- The part carries a servo motor's magnets on its shaft and closes their magnetic circuit.
- Shaft: a plain ground seat of 30.03 mm, ±0.008, without a keyway. Peak torque is 15.2 N m and reverses all day; any slip would put the motor out of phase with its encoder.
- Magnets: 24 ferrite arcs, inner radius 29, each 40 long, glued on in three rows of eight. Each needs 0.2 of play at both ends.
- Between the rows lie two spacer rings, 1.3 thick.
- A brass plate closes each end of the magnet rows and butts on this part.
- Speed up to 2,500 rpm. Expect about 100 °C.
- 6,000 a year.

The magnets' field turns with the rotor, so the core sees a nearly steady flux and needn't be laminated. Solid S355 does, turned from thick-walled tube so that little is bored away. The wall is 14 mm, ample for half a pole's flux.

With no keyway, a shrink fit must carry the torque. The bore is ground to 30 H6, which makes it 0.009 to 0.038 tight. At the loose end that still presses with 22 MPa and, at a friction of 0.12, holds about 460 N m. Shaft and core are both steel, so heat doesn't loosen them.

The outside is 57.9, which leaves 0.05 for glue under magnets of radius 29. The length is what the rows add up to: 3 × 40.4 + 2 × 1.3 = 123.8. Chamfers of 0.5 break all its edges; those of the bore lead the hot core onto the shaft.

The part in build123d (millimetres):

```python
"""Rotor core."""

from build123d import *

LEAD_IN = 0.5
CORE_D = 57.9
CORE_BORE = 30
ROWS = 3
MAGNET_L = 40
MAGNET_PLAY = 0.2
HOLDER_T = 1.3
ROW_PITCH = MAGNET_L + 2 * MAGNET_PLAY + HOLDER_T
CORE_L = ROWS * ROW_PITCH - HOLDER_T
UP = (Align.CENTER, Align.CENTER, Align.MIN)

with BuildPart() as core:
    Cylinder(CORE_D / 2, CORE_L, align=UP)
    Hole(CORE_BORE / 2)
    chamfer(core.edges().filter_by(GeomType.CIRCLE), LEAD_IN)

result = core.part
```
